Stones struck by a mower's blade at up to 92 m/s can fly out of the deck's four corners, beside the front flaps and the rear chains, and this part has to shut those gaps. Seen from the line where the skirt's inner face would meet the deck's underside, the skirt ends 77 mm down; the two 3 mm steel sheets join in a bend of 3 mm inside radius. At the front a swinging flap passes 26 mm inboard, and at the rear an upright steel stay has its face 24 mm inboard. One part should serve all four corners, which makes 2,000 a year.

Four equal corners call for one flat plate that fits either hand. I cut it by laser from 3 mm S235, the thickness of the sheets around it, and weld it to skirt and deck.

It is 24 mm wide. At the rear it meets the stay and can be welded to it, and at the front it leaves 2 mm for the flap to swing past. The height is 77 mm, level with the skirt's lower edge, so the gap is shut over the skirt's full height and nothing hangs lower to catch on the ground.

The corner that goes into the bend is cut off by 4 mm, because a square one would stand on the 3 mm radius and hold the plate off both sheets. The free lower corner is rounded to 4 mm. Whether it stops every stone is for the thrown-object test to show.

The model, in FreeCAD:

```python
"""Deck corner."""

import FreeCAD as App
import Part
from FreeCAD import Vector

CUT_HEIGHT = 133
DECK_T = 3
DECK_TOP = 203
DECK_SKIRT = CUT_HEIGHT - 10
DECK_UNDER = DECK_TOP - DECK_T
CORNER_W = 24


def make_deck_corner():
    """It shuts the gap between a skirt and the last flap or stay, where the tips throw straight ahead or back."""
    bottom = DECK_SKIRT - DECK_UNDER
    outline = [(-CORNER_W, bottom), (0, bottom), (0, -4), (-4, 0), (-CORNER_W, 0)]
    points = [Vector(x, -DECK_T / 2, z) for x, z in outline]
    corner = Part.Face(Part.makePolygon(points + points[:1])).extrude(Vector(0, DECK_T, 0))
    lower_edge = [e for e in corner.Edges if e.CenterOfMass.distanceToPoint(Vector(-CORNER_W, 0, bottom)) < 0.01]
    return corner.makeFillet(4, lower_edge)


result = make_deck_corner()
Part.show(result)
```
